Design the piece that closes the rear of a servo motor, carries its locating bearing and bears the encoder. Datum: the housing's rear face, z = 0, z toward the shaft's tip.
- Housing: 40 mm square, bore 36.5; M2.5 threads at (16.5, 16.5) and (-16.5, -16.5). M4 heads on 7.6 mm washers pass at the other two corners, 16.26 from both axes.
- Bearing 19 x 6, rear face at z -4.2: 30 N across, 73 N rearward, 37 N forward. Its inner ring, 10.2 mm across, turns with an 8.4 mm hub that passes rearward and has a 10.8 mm collar from z -6.9 on.
- Potted winding from z 2.9, with a recess of 11.9 mm radius to z 3.95.
- Encoder carrier: foot at z -5.7, bore 11.54, a 1.45 mm dowel at radius 13.6, -50°; three M2 screws at radius 13.4, 0° and ±120°, reaching 4.2 mm in.
- Cover: rim at z -2.7, bore 35 x 3.5 deep, M2 screws at (17.2, 10.2) and its quarter turns, reaching 3.2 mm in; the housing has reliefs 1.2 mm deep for their tips.
- Sealed at both joints; 50,000 yearly.

Spigots on both faces, a bearing hub and pockets suit a die casting in A380; spigots, seats, pilot and holes are then machined.

The bearing sits against a shoulder at z = -4.2, which takes the rearward thrust. A groove for a 19 mm circlip takes the forward pull. The shoulder is relieved to 16 mm across, so it touches the outer ring only, and the 9.5 mm hole clears the turning hub by 0.55 mm. The bearing hub tapers from 11.5 to 11.2 mm in radius and rises to z = 3.7 inside the winding's recess.

Each spigot has a groove for a 1 mm O-ring. An 11.5 mm pilot centres the encoder carrier with 0.04 mm of play. It is 1 mm high and ends 0.2 mm short of the hub's collar.

Three cored pockets save metal and leave a 2 mm web. Between them stand spokes 4.4 mm wide and 4.7 mm thick, placed at the carrier's screws so that their 4.2 mm of thread lies in solid metal. The outline follows the housing, with two corners scooped for the M4 heads.

The part in FreeCAD (millimetres):

```python
"""Rear shield."""

import math
import FreeCAD as App
import Part
from FreeCAD import Vector

FRAME = 40
HALF = FRAME / 2
FLANGE_T = 6.5
HOUSING_L = 46.8
SHIELD_T = 2.7
HOUSING_X = -FLANGE_T - HOUSING_L  # the housing's rear face, counted like REAR_BEARING_X from the motor's mounting face
CORNER_R = 3
SCOOP_MOUTH, SCOOP_ROOT, SCOOP_R, SCOOP_EDGE_R = 12, 12.6, 3.9, 1.5  # 3.9 round each mounting hole, for an M4 socket head on its 7.6 spring washer
BODY_SCREW_AT = 16.5
BODY_SCREWS = [(BODY_SCREW_AT, BODY_SCREW_AT), (-BODY_SCREW_AT, -BODY_SCREW_AT)]
LEAD_IN = 0.3
OUTER_DRAFT = 1.5
CORE_DRAFT = 3.5
CAST_FILLET = 0.7
RECESS_FILLET, POCKET_LEDGE = 0.5, 0.6
M2 = 2
M2_5 = 2.5
CLEARANCE = {M2: 2.3, M2_5: 2.8}
SPIGOT_L, COVER_SPIGOT_L, SPIGOT_PLAY = 2.7, 3, 0.03
GROOVE_W = 1.3
GROOVE_DEPTH = 0.8
GROOVE_AT = 0.7
FRONT_SEAT_D, REAR_SEAT_D = 35, 36.5  # the cover's bore and the housing's
REAR_BEARING = (6, 19, 6, 10.2)  # 626, which locates the rotor: over 30000 h at 3000 rpm under 73 N of thrust and 30 N across
REAR_BEARING_X = -57.5
BEARING_PLAY = 0.02
CIRCLIP_GROOVE_D = 20
CIRCLIP_GROOVE_W = 1.1
SHIELD_BACK = -SHIELD_T - COVER_SPIGOT_L  # the encoder's face, from the shield's front face
SHIELD_WEB, SHIELD_HUB_R, SHIELD_HUB_TOP_R, SHIELD_HUB_Z, SHIELD_RECESS_R = 2, 11.5, 11.2, 3.7, 15.7
SHIELD_SPOKE_Z, SHIELD_SPOKE_W, SHIELD_HOLE_D, SHIELD_RELIEF_D, SHIELD_RELIEF_L = -1, 4.4, 9.5, 16, 0.3
ENCODER_PILOT_D = 11.5
ENCODER_PILOT_H = 1
COVER_SCREW_FAR, COVER_SCREW_NEAR = 17.2, 10.2
COVER_SCREWS = [(COVER_SCREW_FAR, COVER_SCREW_NEAR), (-COVER_SCREW_NEAR, COVER_SCREW_FAR), (-COVER_SCREW_FAR, -COVER_SCREW_NEAR), (COVER_SCREW_NEAR, -COVER_SCREW_FAR)]
ENCODER_TURN = 180  # the encoder is mounted half a turn round
BOARD_SCREW_R = 13.4
BOARD_SCREW_ANGLES = (0, 120, 240)
DOWEL_R = 13.6
DOWEL_ANGLES = (50, 210)
DOWEL_D = 1.5


def polar(radius, angle):
    return radius * math.cos(math.radians(angle)), radius * math.sin(math.radians(angle))


def turned_by(point, angle):
    """A corner (x, y, ...) turned about the origin."""
    c, s = polar(1, angle)
    return (point[0] * c - point[1] * s, point[0] * s + point[1] * c, *point[2:])


def outline(corners, inset=0):
    """A wire round corners (x, y) or (x, y, radius); one that is counterclockwise and all rounded may be inset."""
    points = [Vector(c[0], c[1], 0) for c in corners]
    bends = []
    for i, (x, y, *radius) in enumerate(corners):
        corner = points[i]
        if not radius:
            bends.append([corner])
            continue
        r = radius[0]
        before = (points[i - 1] - corner).normalize()
        after = (points[(i + 1) % len(points)] - corner).normalize()
        inward = (before + after).normalize()
        half = before.getAngle(after) / 2
        centre = corner + inward * (r / math.sin(half))
        reach = r / math.tan(half)
        convex = after.cross(before).z > 0
        scale = (r - inset if convex else r + inset) / r
        arc_points = (corner + before * reach, centre - inward * r, corner + after * reach)
        bends.append([centre + (p - centre) * scale for p in arc_points])
    edges = []
    for bend, following in zip(bends, bends[1:] + bends[:1]):
        if len(bend) == 3:
            edges.append(Part.Arc(*bend).toShape())
        edges.append(Part.makeLine(bend[-1], following[0]))
    return Part.Wire(edges)


def drafted(start, end, amount):
    """A solid with drafted sides, from a wire to its inset copy at the far end."""
    return Part.makeLoft([start, end.translated(Vector(0, 0, amount))], True, True)


def revolved(profile):
    """A profile of (radius, z), revolved about z."""
    face = Part.Face(outline(profile)).rotated(Vector(0, 0, 0), Vector(1, 0, 0), 90)
    return face.revolve(Vector(0, 0, 0), Vector(0, 0, 1), 360)


def closed(profile):
    """An open profile of (radius, z), led back along the axis."""
    return [(0, profile[0][1]), *profile, (0, profile[-1][1])]


def spigot_profile(seat_d, root, way, length=SPIGOT_L):
    """A spigot with its O-ring groove and lead-in, from its root to its end."""
    r, floor = (seat_d - SPIGOT_PLAY) / 2, seat_d / 2 - GROOVE_DEPTH
    steps = [(r, 0), (r, GROOVE_AT), (floor, GROOVE_AT), (floor, GROOVE_AT + GROOVE_W), (r, GROOVE_AT + GROOVE_W), (r, length - LEAD_IN), (r - LEAD_IN, length)]
    return [(radius, root + way * z) for radius, z in steps]


def arc(centre, radius, start, end, z):
    """An arc about centre (x, y), between two angles."""
    points = [polar(radius, a) for a in (start, (start + end) / 2, end)]
    return Part.Arc(*[Vector(centre[0] + x, centre[1] + y, z) for x, y in points]).toShape()


def kidney(inner, outer, count, rib, z, inset=0):
    """The pocket between a hub, a rim and two ribs, the first of them along x."""
    corner_r = 1.2
    pitch = 360 / count
    r = corner_r - inset
    far, near = outer - corner_r, inner + corner_r  # where the corners' centres lie
    a = math.degrees(math.asin((rib / 2 + corner_r) / far))
    b = math.degrees(math.asin((rib / 2 + corner_r) / near))
    rim = arc((0, 0), outer - inset, a, pitch - a, z)
    far_end = arc(polar(far, pitch - a), r, pitch - a, pitch + 90, z)
    near_end = arc(polar(near, pitch - b), r, pitch + 90, pitch + 180 - b, z)
    hub = arc((0, 0), inner + inset, pitch - b, b, z)
    near_start = arc(polar(near, b), r, 180 + b, 270, z)
    far_start = arc(polar(far, a), r, 270, 360 + a, z)
    end_rib = Part.makeLine(far_end.Vertexes[-1].Point, near_end.Vertexes[0].Point)
    start_rib = Part.makeLine(near_start.Vertexes[-1].Point, far_start.Vertexes[0].Point)
    return Part.Wire([rim, far_end, end_rib, near_end, hub, near_start, start_rib, far_start])


HOUSING_HALF = [(HALF, HALF, CORNER_R), (-SCOOP_MOUTH, HALF, SCOOP_EDGE_R), (-SCOOP_ROOT, SCOOP_ROOT, SCOOP_R), (-HALF, SCOOP_MOUTH, SCOOP_EDGE_R)]
HOUSING_OUTLINE = [turned_by(c, a) for a in (0, 180) for c in HOUSING_HALF]
SHIELD_FRONT_SPIGOT = spigot_profile(REAR_SEAT_D, 0, 1)
SHIELD_REAR_SPIGOT = spigot_profile(FRONT_SEAT_D, -SHIELD_T, -1, COVER_SPIGOT_L)
REAR_SEAT_R, REAR_SEAT_FLOOR = (REAR_BEARING[1] + BEARING_PLAY) / 2, REAR_BEARING_X - HOUSING_X
SHIELD_BEARING_SEAT = [(REAR_SEAT_R + LEAD_IN, SHIELD_HUB_Z), (REAR_SEAT_R, SHIELD_HUB_Z - LEAD_IN), (REAR_SEAT_R, REAR_SEAT_FLOOR),
                       (SHIELD_RELIEF_D / 2, REAR_SEAT_FLOOR), (SHIELD_RELIEF_D / 2, REAR_SEAT_FLOOR - SHIELD_RELIEF_L),
                       (SHIELD_HOLE_D / 2, REAR_SEAT_FLOOR - SHIELD_RELIEF_L), (SHIELD_HOLE_D / 2, SHIELD_BACK - ENCODER_PILOT_H)]
SHIELD_PILOT = [(ENCODER_PILOT_D / 2 - LEAD_IN, SHIELD_BACK - ENCODER_PILOT_H), (ENCODER_PILOT_D / 2, SHIELD_BACK - ENCODER_PILOT_H + LEAD_IN), (ENCODER_PILOT_D / 2, SHIELD_BACK)]
SHIELD_RECESS = [(SHIELD_HUB_TOP_R, SHIELD_HUB_Z), (SHIELD_HUB_R, SHIELD_SPOKE_Z, RECESS_FILLET),
                 (SHIELD_RECESS_R, SHIELD_SPOKE_Z, RECESS_FILLET), (SHIELD_RECESS_R + 0.4, SHIELD_HUB_Z)]
CIRCLIP_Z = REAR_SEAT_FLOOR + REAR_BEARING[2]
SPOKE_ANGLES = [180 - ENCODER_TURN - a for a in BOARD_SCREW_ANGLES]
SHIELD_TAPS = [polar(BOARD_SCREW_R, a) for a in SPOKE_ANGLES]
SHIELD_DOWEL = polar(DOWEL_R, 180 - ENCODER_TURN - DOWEL_ANGLES[0])


def shield_pockets():
    floor = SHIELD_BACK + SHIELD_WEB
    depth = SHIELD_SPOKE_Z - floor
    sizes = (SHIELD_HUB_R + POCKET_LEDGE, SHIELD_RECESS_R - POCKET_LEDGE, len(SPOKE_ANGLES), SHIELD_SPOKE_W, SHIELD_SPOKE_Z)
    inset = depth * math.tan(math.radians(CORE_DRAFT))
    pocket = drafted(kidney(*sizes), kidney(*sizes, inset), -depth)
    floor_edges = [e for e in pocket.Edges if all(abs(v.Z - floor) < 1e-4 for v in e.Vertexes)]
    pocket = pocket.makeFillet(CAST_FILLET, floor_edges)
    return [pocket.rotated(Vector(0, 0, 0), Vector(0, 0, 1), a) for a in SPOKE_ANGLES]


def hole(point, diameter):
    """A cutter right through the shield."""
    return Part.makeCylinder(diameter / 2, 2 * FRAME, Vector(point[0], point[1], -FRAME))


flange_inset = SHIELD_T * math.tan(math.radians(OUTER_DRAFT))
shield = drafted(outline(HOUSING_OUTLINE), outline(HOUSING_OUTLINE, flange_inset), -SHIELD_T)
shield = shield.multiFuse([
    revolved(closed(SHIELD_FRONT_SPIGOT)),
    revolved(closed(SHIELD_REAR_SPIGOT)),
    revolved(closed(SHIELD_PILOT)),
    Part.makeCylinder(SHIELD_HUB_R, SHIELD_HUB_Z),
]).removeSplitter()
shield = shield.cut(revolved(SHIELD_RECESS))
for pocket in shield_pockets():
    shield = shield.cut(pocket)
shield = shield.cut(revolved(closed(SHIELD_BEARING_SEAT)))
shield = shield.cut(Part.makeCylinder(CIRCLIP_GROOVE_D / 2, CIRCLIP_GROOVE_W, Vector(0, 0, CIRCLIP_Z)))
for point in BODY_SCREWS:
    shield = shield.cut(hole(point, CLEARANCE[M2_5]))
for point in COVER_SCREWS + SHIELD_TAPS:
    shield = shield.cut(hole(point, M2))
shield = shield.cut(hole(SHIELD_DOWEL, DOWEL_D))

result = shield.removeSplitter()
Part.show(result)
```
